- Job: a crossbar through the welded steel tub of a 68.5 kg inspection robot. It carries the lifting points outside the tub; the rear bar also holds down the lid's lock.
- Datum: the robot's centreline. The tub walls are 2 mm steel, with outer faces at 138 mm on each side. The bar passes through both and must leave them tight.
- Threaded bosses, 18 mm across, stand upright on the bar at 222 mm on each side. On the rear bar two more stand at 38 mm.
- Load: hoisted on two diagonal legs with a factor of two, each lifting point pulls up with 672 N. The lock pulls the rear bar up with 420 N, shared by its two inner bosses.
- Room: the outer skirts begin at 255 mm on each side. The end closures need 3 mm.
- Damp tunnels; 120 a year.

The bar is a cantilever outside each wall: 672 N at 222 - 138 = 84 mm makes 56 N m. Square tube of S235, 25 x 25 x 1.5 mm, has a section modulus of about 980 mm³, so the stress is 58 MPa.

Square tube also suits the neighbours. With corners of 3 mm its top keeps a flat of 19 mm, enough for an 18 mm boss. It passes the walls through plain square holes and is welded all round, which closes the tub again.

It is sawn to 470 mm. Each end lies at 235 mm, 4 mm past the edge of the boss, and with its closure stays 17 mm short of the skirt. There are no holes: the bosses are welded on top, so the wall isn't weakened. One length serves front and rear.

The model, in OpenSCAD:

```openscad
// Cross tube.

$fn = 96;

LIFT_Y = 222;
TUBE = 25;
CROSS_WALL = 1.5;
TUBE_R = 3;
CROSS_L = 2 * LIFT_Y + 26;

eps = 0.01;

module rounded_square(size, r) {
    offset(r = r)
        square(size - 2 * r, center = true);
}

module slab(size, r, length) {
    rotate([90, 0, 90])
        linear_extrude(height = length, center = true)
            rounded_square(size, r);
}

length = CROSS_L;
wall = CROSS_WALL;

difference() {
    slab(TUBE, TUBE_R, length);
    slab(TUBE - 2 * wall, TUBE_R - wall, length + 2 * eps);
}
```
